When a robot's base joint overruns, a dog under the turret hits your piece, which slides along a rod and squeezes a buffer. Datum: the rod's axis, mid-travel.

The rod is a hardened 25 f7 shaft. A ring buffer, 56 across, sits on it at each end, and 56 mm is left between them. The trough round it all is 65 wide, with its floor 32 below the axis. A fixed lid lies from 30 to 32 above, with a slot 88 along the rod and 63 across.

The dog's tip is 36 above the axis, and nothing may stand higher than 65. Seen from above, the dog comes no nearer to the rod's axis than 13 mm, on the joint's side. It pushes along the rod with about 20 kN, either way, and the block moves up to 28 mm. 200 a year.

The block is milled from C45 in two set-ups. Its body is 56 long, to fill the space between the buffers, and 56 high, so that each buffer bears on a full face. A reamed 25 mm bore runs right through it.

From the body a finger 24 thick rises through the lid's slot to 62 above the axis, so the dog meets it over 26 mm of height. The dog stays 13 mm to the joint's side of the rod's axis, so the finger is 62 wide and reaches out 31. In the 63 mm slot that width also keeps the block from turning on its round rod. Lengthwise the slot leaves 32 mm each way, more than the 28 needed.

The push acts about 21 mm above the finger's root. If only half the width shares it, the stress is 20,000 × 21 / (31 × 24² / 6) = 141 MPa, moderate for C45. It is blackened.

The part in CadQuery (millimetres):

```python
"""Stop block."""

import cadquery as cq

J1_STOP_Z = 173
J1_STOP_W = 56
J1_STOP_L = 62
J1_STOP_FINGER = 24
J1_STOP_TOP = 235
J1_BUFFER_D = 56
STOP_ROD_D = 25

STOP_BLOCK_TOP = J1_STOP_TOP - J1_STOP_Z

stop = (
    cq.Workplane("XY")
    .box(J1_STOP_W, J1_STOP_L, J1_BUFFER_D)
    .faces(">Z")
    .workplane()
    .rect(J1_STOP_FINGER, J1_STOP_L)
    .extrude(STOP_BLOCK_TOP - J1_BUFFER_D / 2)
    .faces(">X")
    .workplane(origin=(0, 0, 0))
    .hole(STOP_ROD_D)
)

result = stop
```
